A robot's face is a phone that slides in from above, behind a front panel. This part stands behind the phone and backs the foam that presses it forward. Heights count down from the crown, x from the middle.

- The phone is 121 x 64 x 10 mm and stands on the head's floor, whose top is at 71. It charges while it runs, so its back needs air.
- The part's front face is 3 mm behind the phone. Two foam strips, 20 wide and 12 high, are glued to it at x = ±15, height 64, and are squeezed from 4 to 3 mm.
- The floor has a slot of 40.3 x 3.3 mm at x = 0.
- The head's top plate meets the part from behind at height 9.5. Its tab is 40 mm wide and up to 3.2 mm thick, with a 4-40 screw from the phone's side under a 7.1 mm washer.
- Nuts 6.35 mm across stand up from the floor at x = ±37.5, just before the part's front face. Their pockets let them shift 0.3 mm under it.
- Five a year.

The part is a light backing wall held at top and bottom. A laser-cut plate of 3 mm acrylic fits the floor's slot directly.

It is 102 mm wide and runs from height 4 down to the floor. A plain 40 mm tab drops into the floor and needs no screw, because the screw at the top plate holds the part down. That plate's tab enters a slot of 40.3 x 3.3 mm. The 3.85 mm left above the slot gives the washer its seat.

A window of 86 x 38 mm opens about 40% of the phone's back to the air. It ends at height 55, which leaves a 16 mm band below it. The 12 mm foam strips fit on that band, low on the phone, where they don't hinder its entry until it is nearly home.

Two notches, 8.6 mm wide and 3 mm high, clear the nuts that stand up from the floor.

CAD program (OpenSCAD, mm):

```openscad
// Phone back.

$fn = 96;

T = 3;  // acrylic sheet; each sheet is gauged, and only 2.8 to 3.2 is cut
T_TOL = 0.2;
SLOT_PLAY = T_TOL + 0.1;
SLOT = T + SLOT_PLAY;
TAB_OUT = T - T_TOL - 0.1;  // a tab ends under the face of the thinnest sheet, so that the washer bears on the plate
LEAD_IN = 0.5;
POCKET_W = 6.6;  // holds the nut's flats
SCREEN_Z = 40;
CROWN_Z = 9.5;
CROWN_W = 102;
FLOOR_Z = 72.5;
FLOOR_SCREW_X = 37.5;
CROWN_TAB_W = 40;
PHONE_BACK_TAB_W = 40;
eps = 0.01;

// A tab that points along +x from its root at the origin.
module tab(width) {
    polygon([
        [TAB_OUT, width / 2 - LEAD_IN],
        [TAB_OUT - LEAD_IN, width / 2],
        [-TAB_OUT, width / 2],
        [-TAB_OUT, -width / 2],
        [TAB_OUT - LEAD_IN, -width / 2],
        [TAB_OUT, -width / 2 + LEAD_IN]
    ]);
}

module slot(width) {
    square([width + SLOT_PLAY, SLOT], center = true);
}

module rounded_rectangle(size, r) {
    offset(r = r)
        square([size[0] - 2 * r, size[1] - 2 * r], center = true);
}

// A rectangle between its edges, with round corners.
module span(x0, x1, y0, y1, r) {
    translate([(x0 + x1) / 2, (y0 + y1) / 2])
        rounded_rectangle([x1 - x0, y1 - y0], r);
}

linear_extrude(height = T)
    difference() {
        union() {
            span(-CROWN_W / 2, CROWN_W / 2, CROWN_Z - 5.5, FLOOR_Z - T / 2, 1);
            translate([0, FLOOR_Z - T / 2])
                rotate(90)
                    tab(PHONE_BACK_TAB_W);
        }
        translate([0, CROWN_Z])
            slot(CROWN_TAB_W);
        translate([0, SCREEN_Z - 4])
            rounded_rectangle([CROWN_W - 16, 38], 6);
        for (s = [1, -1])  // over the nuts that stand up from the floor
            translate([s * FLOOR_SCREW_X, FLOOR_Z])
                rounded_rectangle([POCKET_W + 2, 3 * T], 1);
    }
```
